Design the pinion that takes the drive from a small servo's motor: 20,600 rpm free, 16 mN·m at stall, both directions, greased, 20,000 a year. Measured from the motor's mounting face, the 1.5 mm shaft ends at 3.3 mm and has a knurl 1.55 mm across from 1.2 to 3.0 mm; the motor's boss ends at 1.0 mm and a fixed roof begins at 3.65 mm. It drives a hardened steel wheel of 51 teeth, module 0.3, pressure angle 20°, profile shift −0.5, teeth thinned by 0.07 mm for backlash, which lies 1.8 to 3.1 mm from the face with its axis 9.0 mm away; the reduction is 5.67:1, and the fitted pinion must pass through a 4.02 mm hole.

A reduction of 5.67:1 from 51 teeth makes nine teeth. Nine teeth cut at 20° need a profile shift of about 0.47 to escape undercut, so I take +0.5. That cancels the wheel's −0.5 and gives exactly 9.0 mm between axes.

The shift also saves the bore. The root diameter becomes 2.25 mm, which leaves 0.375 mm of wall over the 1.5 mm shaft; unshifted it would be 0.225 mm. The tip is 3.56 mm and passes the 4.02 mm hole.

Tooth force at stall is only 16 / 1.35 = 12 N, so brass is strong enough, and the knurl bites into it. The bore is 1.5 mm with a tolerance of H9, so at least 0.025 mm of the knurl always bites.

The pinion is turned, drilled and reamed from bar, then hobbed on its bore. At 2.2 mm long, it covers the 1.3 mm wheel with some to spare at both ends and stays clear of boss and roof.

CAD program (build123d, mm):

```python
"""Motor pinion; z = 0 is its lower end, 1.15 mm above the motor's mounting face."""

import math
from collections import namedtuple
from build123d import *

Teeth = namedtuple("Teeth", "module count shift tip backlash pressure", defaults=(0.0, 20))
MOTOR_PINION = Teeth(0.3, 9, 0.5, 3.56)
DEDENDUM, HOB_TIP_R = 1.25, 0.38  # in modules
MOTOR_PINION_L = 2.2
MOTOR_PINION_BORE = 1.5


def polar(radius, angle, z=0.0):
    return Vector(radius * math.cos(angle), radius * math.sin(angle), z)


def involute(teeth, inner_d):
    """Radius and angle from the tooth's middle, along a flank from that diameter to the tip."""
    pressure, pitch_r = math.radians(teeth.pressure), teeth.module * teeth.count / 2
    thickness = teeth.module * (math.pi / 2 + 2 * teeth.shift * math.tan(pressure)) - teeth.backlash
    radii = [(inner_d + (teeth.tip - inner_d) * (k / 5) ** 1.5) / 2 for k in range(6)]
    rolls = [math.acos(min(pitch_r * math.cos(pressure) / r, 1)) for r in radii]
    return [(r, thickness / (2 * pitch_r) + math.tan(pressure) - pressure - math.tan(a) + a) for r, a in zip(radii, rolls)]


def root_fillet(teeth):
    """Radius and angle from the tooth's middle, along the curve that the hob's round tip leaves, from the root to the flank."""
    pressure, pitch_r, tip_r = math.radians(teeth.pressure), teeth.module * teeth.count / 2, HOB_TIP_R * teeth.module
    depth = (DEDENDUM - teeth.shift) * teeth.module - tip_r
    land = teeth.module * (math.pi / 4 - (DEDENDUM - HOB_TIP_R) * math.tan(pressure)) - tip_r / math.cos(pressure) + teeth.backlash / 2
    points = []
    for normal in (math.radians(a) for a in (90, 55, 35, 25, teeth.pressure)):
        rolled = depth / math.tan(normal)
        x, y = rolled + tip_r * math.cos(normal), pitch_r - depth - tip_r * math.sin(normal)
        points.append((math.hypot(x, y), math.pi / teeth.count - math.atan2(x, y) + (rolled - land) / pitch_r))
    return points


def toothed(teeth, z=0.0, inner_d=None):
    """The section of a gear at height z, its first tooth on +x; with inner_d, that of a spline, whose roots are plain."""
    root = [] if inner_d else root_fillet(teeth)
    flank = involute(teeth, inner_d or 2 * root[-1][0])
    pitch, edges = 2 * math.pi / teeth.count, []
    for turn in (n * pitch for n in range(teeth.count)):
        rising, falling = [polar(r, turn - a, z) for r, a in flank], [polar(r, turn + a, z) for r, a in reversed(flank)]
        edges += [Edge.make_spline(rising), Edge.make_three_point_arc(rising[-1], polar(teeth.tip / 2, turn, z), falling[0]), Edge.make_spline(falling)]
        if root:
            edges.append(Edge.make_spline([falling[-1], *[polar(r, turn + a, z) for r, a in root[-2::-1]], *[polar(r, turn + pitch - a, z) for r, a in root[:-1] + flank[:1]]]))
        else:
            edges.append(Edge.make_three_point_arc(falling[-1], polar(inner_d / 2, turn + pitch / 2, z), polar(inner_d / 2, turn + pitch - flank[0][1], z)))
    return Face(Wire(edges))


with BuildPart() as gear:
    extrude(toothed(MOTOR_PINION), amount=MOTOR_PINION_L)
    Hole(MOTOR_PINION_BORE / 2)

result = gear.part
```
